This piece closes the lower end of a gauge's vacuum vessel and also anchors its outer cover. Take heights from its underside.

- Neck, stainless: a Ø17.96 spigot comes up through the centre to 3 mm; its Ø20.5 collar bears on the underside.
- Vessel tube, stainless: Ø33 outside, Ø30 inside, square end at 9 mm.
- Cover: a Ø46 seat, 3 mm deep, flush with the underside. Four M2.5 screws on a Ø40 circle, at 45° and every 90° on, enter from below with Ø5.1 washers.

The vessel is evacuated and must be helium-tight. A side load on the gauge brings 15 N·m from the cover into the neck. Yearly need: 3,000.

One turned piece of 304 stainless does both jobs and saves a welded joint. A disc Ø45.9 × 3 slips into the cover's seat with 0.1 mm of play, its edges chamfered 0.3 mm as a lead-in.

From it rises a stub with the tube's own section, Ø33 outside and Ø30 inside, up to 9 mm. Equal walls melt evenly in a fully penetrated butt, and the stub holds that weld 6 mm away from the plate. Its bore leaves room to weld the spigot from inside, in the Ø18 hole.

The four Ø2.9 screw holes lie 2 mm outside the stub, so no screw enters the vacuum wall. They are drilled in a jig after turning.

The plate is the tight spot. A radial strip alone would see about 194 MPa at the bore under 15 N·m. The whole disc and the stub share that, but I want it load tested.

The part in build123d (millimetres):

```python
"""Envelope floor."""

from math import cos, radians, sin
from build123d import *

def polar(radius, angle):
    return radius * cos(radians(angle)), radius * sin(radians(angle))


EDGE = 0.3  # edge break and lead-in
SPIGOT_D = 18
SEAT_D, SEAT_PLAY = 46, 0.1  # takes the envelope floor
SCREW_CIRCLE = 40
SCREW_CLEAR = 2.9
SCREWS = [polar(SCREW_CIRCLE / 2, angle) for angle in range(45, 360, 90)]
TUBE_D = 33
TUBE_BORE = 30
FLOOR_T, FLOOR_H = 3, 9
UP = (Align.CENTER, Align.CENTER, Align.MIN)

with BuildPart() as floor:
    Cylinder((SEAT_D - SEAT_PLAY) / 2, FLOOR_T, align=UP)
    chamfer(floor.edges().filter_by(GeomType.CIRCLE), EDGE)
    Cylinder(TUBE_D / 2, FLOOR_H, align=UP)
    with Locations((0, 0, FLOOR_H)):
        CounterBoreHole(SPIGOT_D / 2, TUBE_BORE / 2, FLOOR_H - FLOOR_T)
    with Locations(*SCREWS):
        Hole(SCREW_CLEAR / 2)

result = floor.part
```
